Design the 20 litre pesticide tank of a spraying drone, 300 a year. It must drain through its bottom. Datum: rotor centre, rail tops; x runs aft.

- It rests on pads 6 mm high, 116 × 18 mm, at (10, ±136). The rails' inner faces are at y = ±125.3. Bolt heads 5 mm high and 8.5 mm across stand on the rails at (77, ±138).
- Two yoke plates under the rails hold it down. Their edges reach in to y = ±103.5 and x = -51.5 and 45.5. Pads under them, at x = -39 and 33, y = ±109, end at z = -43.2 and want 1.4 mm of squeeze.
- Battery behind: front x = 90.5, top z = 144.
- Ahead: deck edge at x = -87; canopy at x = -100, leaning to -118 at z = 301.
- Rear arms, 40 mm thick, axis z = 26, pass (-154, ±101) and run aft, 34° outward.
- Separate threaded necks, since we cannot mould threads: spigots 109.8 mm on top at x = 92, 33.8 mm below at x = -3.
- Stay between z = -190 and 380 and, below z = -30, between x = -75 and 64.

A closed 20 litre shape with a sump and an overhang calls for rotation moulding: one hollow piece, no core, and a tool that 300 a year can bear. HDPE resists the chemicals and lets turned necks be spin-welded in. The wall is 3 mm.

The sump drops between the rails at y = ±120. The head spreads to ±146 to sit on the pads and runs back over the battery, 4 mm clear of it. Its ledges pass 1 mm over the bolt heads on the rails, less what the pads give under load. Its front corners are cut at 45°, because square ones would strike the rear arms.

A groove 18 mm deep round the sump takes the yoke plates. Its floor is at z = -41.8, which squeezes their pads by 1.4 mm. Its roof slopes 20° so liquid runs off inside. The sump's floor also slopes in from its sides. Its middle round the outlet, the ledges over the pads and the overhang are level, so their last film drains only when the craft tilts.

The router cuts the neck holes, 110 and 34 mm.

The model, in CadQuery:

```python
"""Tank. z = 0 is the ground here; the rail tops, which are the brief's z = 0, lie at Z_UNDER = 443.72."""

import math
import cadquery as cq

SIDES = (-1, 1)
Z_ARM = 470
DECK_T = 2.28
CLAMP_H = 24
Z_DECK = Z_ARM - CLAMP_H  # upper face of the bottom deck
Z_UNDER = Z_DECK - DECK_T
BOX_H = 31.75
TANK_WALL, TANK_R, LEDGE_R, SUMP_R, BLEND_R = 3, 22, 8, 28, 3
PAD_T = 6
Z_SEAT = Z_UNDER + PAD_T
TANK_FRONT, TANK_BACK, TANK_TAIL, TANK_HALF, Z_OVERHANG, Z_TANK, Z_SUMP = -84, 86, 212, 146, 592, 745, 288
TANK_HEAD = [
    ((TANK_FRONT, 0, Z_SEAT), (-1, 0, -0.085)), ((TANK_FRONT, 108, Z_SEAT), (-1, 1, -0.085)), ((TANK_TAIL, 0, 0), (1, 0, 0)),
    ((0, TANK_HALF, 0), (0, 1, 0)), ((0, 0, Z_SEAT), (0, 0, -1)), ((0, 0, Z_TANK), (0, 0, 1)),
    ((TANK_TAIL, 0, 716), (0.7, 0, 1)), ((0, TANK_HALF, 660), (0, 1, 0.55)),
]
SUMP_FRONT, SUMP_BACK, SUMP_HALF, Z_KNEE = -68, 62, 120, 320
TANK_SUMP = [
    ((SUMP_FRONT, 0, 0), (-1, 0, 0)), ((SUMP_BACK, 0, 0), (1, 0, 0)), ((0, SUMP_HALF, 0), (0, 1, 0)),
    ((0, 0, 500), (0, 0, 1)), ((0, 0, Z_SUMP), (0, 0, -1)), ((SUMP_FRONT, 0, Z_KNEE), (-1, 0, -0.8)),
    ((SUMP_BACK, 0, Z_KNEE), (1, 0, -0.8)), ((0, SUMP_HALF, 314), (0, 0.45, -1)),
]
SUMP_X, SUMP_L = (SUMP_FRONT + SUMP_BACK) / 2, SUMP_BACK - SUMP_FRONT
WAIST_DEPTH, WAIST_H, WAIST_SLOPE, WAIST_LIP_R = 18, 17, 20, 4
KEEPER_T = 3.42
KEEPER_PAD = (20, 8, 8)
KEEPER_SQUEEZE = 1.4
Z_KEEPER = Z_UNDER - BOX_H - KEEPER_T
Z_WAIST = Z_KEEPER - KEEPER_PAD[2] + KEEPER_SQUEEZE
FILLER_X = 92
FILLER_D = 116
OUTLET_X = SUMP_X
OUTLET_D = 40
NECK_STEP = 3


def behind(facets, inset):
    """The sharp body, even about y = 0, that lies behind its facets."""
    core = cq.Workplane(origin=(-1000, -1000, -500)).box(2000, 2000, 2000, centered=False)
    for (x, y, z), (a, b, c) in facets:
        for side in SIDES if b else (1,):
            plane = cq.Plane(origin=(x, side * y, z), normal=(a, side * b, c))
            core = core.cut(cq.Workplane(plane).workplane(offset=-inset).rect(8000, 8000).extrude(4000))
    return core


def rounded(facets, radius, inset):
    shells = behind(facets, radius).solids().shell(radius - inset, kind="arc").shells().vals()
    skin = max(shells, key=lambda s: s.BoundingBox().DiagonalLength)
    return cq.Workplane(obj=cq.Solid.makeSolid(skin))


def tank_waist(inset):
    """The groove round the sump. Its roof slopes, so that the tank drains."""
    depth = WAIST_DEPTH + inset
    waist = cq.Sketch().rect(SUMP_L - 2 * depth, 2 * (SUMP_HALF - depth)).vertices().fillet(SUMP_R - depth)
    high, rise = WAIST_H + inset * (1 + math.tan(math.radians(45 - WAIST_SLOPE / 2))), SUMP_R * math.tan(math.radians(WAIST_SLOPE))
    base = (SUMP_X, 0, Z_WAIST - inset)
    roof = (SUMP_X, 0, Z_WAIST - inset + high)
    return (
        cq.Workplane(origin=base)
        .box(2 * SUMP_L, 4 * SUMP_HALF, high + rise - 1, centered=(True, True, False))
        .cut(cq.Workplane(origin=base).placeSketch(waist).extrude(high))
        .cut(cq.Workplane(origin=roof).placeSketch(waist).extrude(rise, taper=WAIST_SLOPE - 90))
    )


def tank_body(inset):
    """The tank as a solid, inset from its skin."""
    nook, groove = cq.Vector(TANK_BACK, 0, Z_OVERHANG), tank_waist(inset)
    # room for the battery
    battery = cq.Workplane(origin=(TANK_BACK - inset, 0, Z_OVERHANG + inset - 300)).box(300, 400, 300, centered=(False, True, False))
    body = behind(TANK_HEAD, inset).cut(battery)
    body = body.edges("|Y").edges(cq.selectors.NearestToPointSelector(nook.toTuple())).fillet(LEDGE_R + inset)
    corners = [e for e in body.edges().vals() if e.Center().z > Z_SEAT + LEDGE_R and (e.Center() - nook).Length > 2 * LEDGE_R]
    body = body.newObject(corners).fillet(TANK_R - inset)
    body = body.faces("<Z").edges().fillet(LEDGE_R - inset)
    body = body.union(rounded(TANK_SUMP, SUMP_R, inset))
    joint = [e for face in body.faces("|Z").vals() for wire in face.innerWires() for e in wire.Edges()]
    body = body.newObject(joint).fillet(BLEND_R + inset)
    body = body.cut(groove)
    for half, radius in ((SUMP_HALF - WAIST_DEPTH, BLEND_R + inset), (SUMP_HALF, WAIST_LIP_R - inset)):
        # the fillets run on round the whole rim from its straight side
        side = cq.selectors.BoxSelector(
            (-500, half - inset - 0.1, Z_WAIST - 2 * TANK_WALL), (500, half - inset + 0.1, Z_WAIST + 2 * WAIST_H)
        )
        body = body.edges("|X").edges(side).fillet(radius)
    return body


tank = tank_body(0).cut(tank_body(TANK_WALL))
for x, z, d in ((FILLER_X, Z_TANK, FILLER_D), (OUTLET_X, Z_SUMP, OUTLET_D)):
    tank = tank.cut(cq.Workplane(origin=(x, 0, z)).cylinder(4 * TANK_WALL, d / 2 - NECK_STEP))

result = tank
```
